- Sits under the heads of sixteen screws that hold a bronze gear wheel down, and protects the bronze from them.
- Datum: wheel axis and the floor of the wheel's recess.
- Recess: 146.5 mm across, 7 mm deep. A 96 mm bore runs through its middle, and a 95.9 mm sleeve stands up in it.
- Screws: M12, class 12.9, heads 18 mm across, at 61 mm radius, evenly spaced; holes in the wheel 13.5 mm.
- Each screw pulls with about 57 kN. The joint must not settle, as the screws are hard to reach later.
- The bronze yields at 180 MPa.
- Runs in grease. 250 a year.

Straight on the bronze, 57 kN under the 111 mm² of a screw head is over 500 MPa. The metal would creep away and the preload with it. One steel ring under all the heads shares the load. Its net area is about 440 mm² a screw, so the bronze bears 130 MPa if the load is even.

A thickness of 4 mm lets the load spread at 45 degrees to 26 mm across. That is more than the 24 mm from screw to screw, so the patches meet. S355 is hard enough for the heads.

The ring is laser-cut, 146 mm outside and 97 mm inside, so it drops into the recess and clears the sleeve. Tumbling takes off the burrs, which would otherwise settle later. It is blackened, because paint under a screw head would creep.

The part in FreeCAD (millimetres):

```python
"""Clamp ring. It spreads the load of the screws' heads over the bronze"""

import math
import FreeCAD as App
import Part
from FreeCAD import Vector

CLEAR = {5: 5.5, 6: 6.6, 8: 9, 10: 11, 12: 13.5}


def polar(radius, *angles):
    return [(radius * math.cos(math.radians(a)), radius * math.sin(math.radians(a))) for a in angles]


def ring_of(radius, count, first=0.0):
    return polar(radius, *(first + 360 * k / count for k in range(count)))


WHEEL_BORE, WHEEL_SCREWS = 96, ring_of(61, 16, 11.25)
CLAMP_RING_D = 146
CLAMP_RING_T = 4

ring = Part.makeCylinder(CLAMP_RING_D / 2, CLAMP_RING_T)
holes = [Part.makeCylinder(WHEEL_BORE / 2 + 0.5, CLAMP_RING_T + 2, Vector(0, 0, -1))]
for x, y in WHEEL_SCREWS:
    holes.append(Part.makeCylinder(CLEAR[12] / 2, CLAMP_RING_T + 2, Vector(x, y, -1)))
ring = ring.cut(holes)

result = ring
Part.show(result)
```
